Behind a servo motor's rear cover, an adapter carries the encoder in line with the shaft and keeps out splashed coolant. From the cover's end face, which has a 90 mm bore and four M4 threads at 52 mm radius, the encoder's flange face lies 42 mm back, with a 30 mm pilot, a 50 mm body and three M3 clamp screws at 28.5 mm radius; a cap closes the rear at 48 mm with a 71.92 mm spigot, 5.5 mm long, and four M3 screws at 40 mm radius. Inside, a bellows coupling 20 mm across has a clamp screw 25 mm behind the cover, 6.8 mm to one side of the shaft's axis, that must be reached with a key from the side; the axes on which these motors work get knocked in transit, and 3,000 are built a year.

This is a thin-walled can with a floor, and at 3,000 a year it is die cast in A380. Both ends are then turned, since the encoder's alignment depends on them.

- **Front:** an 89.92 mm spigot, 5.5 mm long, with a groove for a 1.5 mm O-ring, and a 114 mm flange for the four M4 screws.
- **Encoder's seat:** a 5 mm floor with a 30.04 mm bore, turned in line with the 72 mm seat for the cap.
- **Wall:** 3.5 mm behind the flange and 3.7 mm at the floor. Twelve ribs stiffen it against knocks. They slope from 52 mm radius at the flange to 44 mm and thin from 3.4 to 2 mm, so they leave the die freely.
- **Way for the key:** a flat pad on one side with a 16 mm threaded hole, centred 22.5 mm back. The screw at 25 mm lies well inside it. Since the screw sits 6.8 mm to one side, the coupling is set 8 degrees round from square to the pad, which brings the key through the hole within 1.5 mm of its middle sideways. A plug closes it afterwards.

CAD program (CadQuery, mm):

```python
"""Encoder adapter."""

from math import cos, radians, sin, sqrt, tan
import cadquery as cq

LEAD = 0.5  # lead-in chamfer
PLAY, PILOT_PLAY = 0.08, 0.04  # of a large spigot in its seat, and of a small one: H8/f7
DRAFT = 1.5
DIE_STOCK = 0.6
ORING_DEPTH, ORING_WIDTH = 0.75, 1.35  # of a groove, in cords
PITCH = {2.5: 0.45, 3: 0.5, 4: 0.7, 5: 0.8, 6: 1, 8: 1.25, 16: 1.5}
CORE_DRILL = {2.5: 2.05, 3: 2.5, 4: 3.3, 5: 4.2, 6: 5, 8: 6.8, 16: 14.5}
CLEARANCE = {2.5: 2.9, 3: 3.4, 4: 4.5, 5: 5.5, 6: 6.6}
DRILL_POINT = 140
RUN_OUT = 2  # pitches of drilled hole under a thread
DRUM_R = 62
COVER_CORD = 1.5
BOSS_CIRCLE_R = 52
COVER_BORE = 90
ADAPTER_TURN = -13
ADAPTER_L, ADAPTER_R, ADAPTER_WALL, ADAPTER_FLANGE_R, ADAPTER_FLANGE_T, ADAPTER_SPIGOT = 48, 44, 3.2, 57, 5, 5.5
RIBS, RIB_ROOT, RIB_TIP, ADAPTER_RIB_R, ADAPTER_RIB_END = 12, 3.4, 2, 52, -42
ADAPTER_SCREW_ANGLE, PLUG_Z, PLUG_PAD_R, PLUG_PAD_W, PLUG_PAD_END = 30, -22.5, 45, 23, -41
PLUG_HEAD_D = 19
PLUG_L = 6
ENCODER_SEAT, ENCODER_WALL, CAP_SEAT_D = -42, 5, 72
ENCODER_PILOT_D = 30
CLAMP_R = 28.5
CAP_TURN = -20
CAP_SCREW_R = 40
CAP_TAP = 7


def polar(r, angle):
    return r * cos(radians(angle)), r * sin(radians(angle))


def taper(length, angle=DRAFT):
    return length * tan(radians(angle))


def revolved(points):
    """A round piece from half its section; a third number rounds that corner."""
    corners = [p[:2] for p in points]
    sketch = cq.Sketch().polygon([*corners, corners[0]])
    for x, y, radius in (p for p in points if len(p) == 3):
        sketch = sketch.vertices(cq.NearestToPointSelector((x, y, 0))).fillet(radius).reset()
    return cq.Workplane("XZ").placeSketch(sketch).revolve(360, (0, 0, 0), (0, 1, 0))


def ring(bore, outside, z0, z1):
    return revolved([(bore / 2, z0), (outside / 2, z0), (outside / 2, z1), (bore / 2, z1)])


def stock_on(cut, to_radius):
    """What the lathe takes off a casting: all from the cut out to the free end, and across to to_radius."""
    (first_r, first_z), (_, last_z) = cut[0], cut[-1]
    free = first_z + (5 if first_z > last_z else -5)
    return revolved([*cut, (to_radius, last_z), (to_radius, free), (first_r, free)])


def spigot(d, end, shoulder, inside_r, outside_r):
    """The cut along a spigot: its end face, lead-in, diameter and shoulder."""
    lead = LEAD if shoulder > end else -LEAD
    return [(inside_r, end), (d / 2 - LEAD, end), (d / 2, end + lead), (d / 2, shoulder), (outside_r, shoulder)]


def seat(d, mouth, floor, outside_r, lead=LEAD):
    """The cut into a seat: the face round it, lead-in and bore."""
    return [(outside_r, mouth), (d / 2 + lead, mouth), (d / 2, mouth + (lead if floor > mouth else -lead)), (d / 2, floor)]


def o_ring_groove(d, cord, z):
    """Bottom diameter and both flanks of a groove in a spigot for a seat of diameter d."""
    return d - 2 * ORING_DEPTH * cord, z - ORING_WIDTH * cord / 2, z + ORING_WIDTH * cord / 2


def groove(bottom, z0, z1):
    return ring(bottom, bottom + 4, z0, z1)


def drilled(d, depth):
    """A blind hole down from z = 0, with the drill's point."""
    return [(d / 2, -depth), (0, -depth - d / 2 / tan(radians(DRILL_POINT / 2)))]


def tapped_hole(size, depth):
    core = CORE_DRILL[size]
    return revolved([(0, 2), (size / 2, 2), (size / 2, -depth), (core / 2, -depth), *drilled(core, depth + RUN_OUT * PITCH[size])])


def radial(angle, r, z):
    """A plane that looks outward, with its X along the motor's axis."""
    return cq.Plane(origin=(*polar(r, angle), z), xDir=(0, 0, 1), normal=(*polar(1, angle), 0))


def ruled_loft(angle, ends):
    """A straight-sided piece between two polygons, turned about the Z axis."""
    wires = [cq.Wire.makePolygon([cq.Vector(*p) for p in end], close=True) for end in ends]
    return cq.Workplane(obj=cq.Solid.makeLoft(wires, True)).rotate((0, 0, 0), (0, 0, 1), angle)


def pad(angle, r, width, front, rear, wall_r):
    """A flat pad that is rooted in a round wall; it grows toward the front for draft."""
    ends = []
    for z, more in ((front, taper(front - rear, 1)), (rear, 0)):
        half, root = width / 2 + more, wall_r + more
        foot = sqrt(root**2 - half**2)
        ends.append([(root, 0, z), (foot, -half, z), (r + more, -half, z), (r + more, half, z), (foot, half, z)])
    return ruled_loft(angle, ends)


def rib(angle, inner, front_r, front, rear_r, rear):
    """A sloping rib."""
    return ruled_loft(angle, [
        [(inner, -w / 2, z), (r, -w / 2, z), (r, w / 2, z), (inner, w / 2, z)]
        for r, w, z in ((front_r, RIB_ROOT, front), (rear_r, RIB_TIP, rear))])


ADAPTER_GROOVE = o_ring_groove(COVER_BORE, COVER_CORD, ADAPTER_SPIGOT / 2)
ADAPTER_SPIGOT_CUT = spigot(COVER_BORE - PLAY, ADAPTER_SPIGOT, 0, ADAPTER_R - ADAPTER_WALL - 1, ADAPTER_FLANGE_R + 1)
ADAPTER_SEAT_CUT = [*seat(CAP_SEAT_D, -ADAPTER_L, ENCODER_SEAT, ADAPTER_R + 1), *seat(ENCODER_PILOT_D + PILOT_PLAY, ENCODER_SEAT, ENCODER_SEAT + ENCODER_WALL + 1, 0)[1:]]
PLUG_PAD = radial(180, PLUG_PAD_R, PLUG_Z)
CAP_SCREW_ANGLE = 45 + CAP_TURN - ADAPTER_TURN
CLAMP_ANGLE = 0


def encoder_adapter_casting():
    s, inside, wall = DIE_STOCK, ADAPTER_R - ADAPTER_WALL, ENCODER_SEAT + ENCODER_WALL
    casting = revolved([
        (inside + taper(ADAPTER_L, 1.3) - 0.4, ADAPTER_SPIGOT + s), (COVER_BORE / 2 + s, ADAPTER_SPIGOT + s), (COVER_BORE / 2 + s + 0.2, s, 0.8), (ADAPTER_FLANGE_R, s),
        (ADAPTER_FLANGE_R - 0.2, -ADAPTER_FLANGE_T, 1), (ADAPTER_R + taper(ADAPTER_L - ADAPTER_FLANGE_T, 1), -ADAPTER_FLANGE_T, 1), (ADAPTER_R, -ADAPTER_L - s),
        (CAP_SEAT_D / 2 - s, -ADAPTER_L - s), (CAP_SEAT_D / 2 - s - 0.3, ENCODER_SEAT - s, 0.8), (ENCODER_PILOT_D / 2 - s - 0.3, ENCODER_SEAT - s),
        (ENCODER_PILOT_D / 2 - s, wall), (inside - 0.3, wall, 1.5)])
    for k in range(RIBS):
        casting = casting.union(rib((k + 0.5) * 360 / RIBS, ADAPTER_R - 1, ADAPTER_RIB_R, -ADAPTER_FLANGE_T + 0.5, ADAPTER_R, ADAPTER_RIB_END))
    return casting.union(pad(180, PLUG_PAD_R + s, PLUG_PAD_W, -ADAPTER_FLANGE_T + 0.5, PLUG_PAD_END, ADAPTER_R - 1))


flange_holes = (
    cq.Workplane("XY")
    .polarArray(BOSS_CIRCLE_R, ADAPTER_SCREW_ANGLE, 360, 4)
    .circle(CLEARANCE[4] / 2)
    .extrude(-ADAPTER_FLANGE_T - 1)
)
cap_hole = tapped_hole(3, CAP_TAP).rotate((0, 0, 0), (1, 0, 0), 180).val()
cap_holes = (
    cq.Workplane("XY", origin=(0, 0, -ADAPTER_L))
    .polarArray(CAP_SCREW_R, CAP_SCREW_ANGLE, 360, 4)
    .eachpoint(lambda place: cap_hole.moved(place))
)
clamp_holes = (
    cq.Workplane("XY", origin=(0, 0, ENCODER_SEAT))
    .polarArray(CLAMP_R, CLAMP_ANGLE, 360, 3)
    .circle(3 / 2)
    .extrude(ENCODER_WALL + 1)
)

adapter = (
    encoder_adapter_casting()
    .cut(stock_on(ADAPTER_SPIGOT_CUT, DRUM_R))
    .cut(stock_on(ADAPTER_SEAT_CUT, 0))
    .cut(groove(*ADAPTER_GROOVE))
    .cut(flange_holes)
    .cut(cap_holes)
    .cut(clamp_holes)
    .cut(cq.Workplane(PLUG_PAD).circle(PLUG_HEAD_D / 2 + 0.5).extrude(3))
    .cut(cq.Workplane(PLUG_PAD).circle(16 / 2).extrude(-PLUG_L - 2))
)

result = adapter
```
